The front of a dual wafer pod opener consists of two aluminium plates side by side. Once both are levelled, their neighbouring edges must be joined so that they stay in line beside the pod windows.

- Plates: each 15 mm thick, up to 1,400 mm above the bay's foot, with a 1 mm seam between them.
- A wall post 32 mm wide lies flat against both backs, right behind the seam. Nothing may stand proud of them, but the backs may be cut away locally.
- Windows: centred 1,169 mm up. The relief round each begins 20 mm from the seam's middle.
- The joint is made from behind, before the opener goes to the wall.
- Each plate carries its own port on the wall, so the joint only keeps the edges aligned.
- 5 to 30 °C; clean air on the rear side.
- 150 openers a year, with one joint each.

With a wall post lying on the seam, the joint has to sit inside the plates' thickness. It is a flat strip, 26 × 356 × 5 mm, let in flush with both backs.

The width laps each plate by 12.5 mm and still leaves 7 mm between the strip and the relief round the window. The length runs from 1,034 to 1,390 mm above the bay's foot, beside most of the window and on toward the plate's top.

Five pairs of M4 countersunk screws hold it, 6 mm to each side of the seam. Their heads end flush with the strip. The countersink takes 2.2 mm of the 5 mm thickness and leaves 2.8 mm below it. The plates keep 10 mm under the strip, of which an M4 × 12 uses 7 mm.

The strip is milled from the side of the screw heads and then faced to thickness, which sets how flush it lies. It is 6061-T6, the plates' own kind of metal, and anodised.

The model, in CadQuery:

```python
"""Splice strip."""

import cadquery as cq

SIDES = (-1, 1)
PITCH = 440
PLATE_T = 15
EDGE_HOLE_X = 214
EDGE_HOLE_Z = (1044, 1144, 1244, 1344, 1380)
SPLICE_W, SPLICE_T, SPLICE_END = 26, 5, 10  # let in flush, as the plates' backs lie on the tool's wall
SPLICE_L, SPLICE_R = EDGE_HOLE_Z[-1] - EDGE_HOLE_Z[0] + 2 * SPLICE_END, 4
SPLICE_Z = (EDGE_HOLE_Z[0] + EDGE_HOLE_Z[-1]) / 2
SCREW_D = 4
CLEARANCE = 4.5
COUNTERSINK = 2.24  # ISO 10642: the head across, in diameters

SPLICE_SCREWS = [(z, s * (PITCH / 2 - EDGE_HOLE_X)) for s in SIDES for z in EDGE_HOLE_Z]  # (z, x)

result = (
    cq.Workplane("ZX", origin=(0, PLATE_T - SPLICE_T, SPLICE_Z))
    .rect(SPLICE_L, SPLICE_W)
    .extrude(SPLICE_T)
    .edges("|Y")
    .fillet(SPLICE_R)
    .copyWorkplane(cq.Workplane("ZX", origin=(0, PLATE_T, 0)))
    .pushPoints(SPLICE_SCREWS)
    .cskHole(CLEARANCE, COUNTERSINK * SCREW_D, 90)
)
```
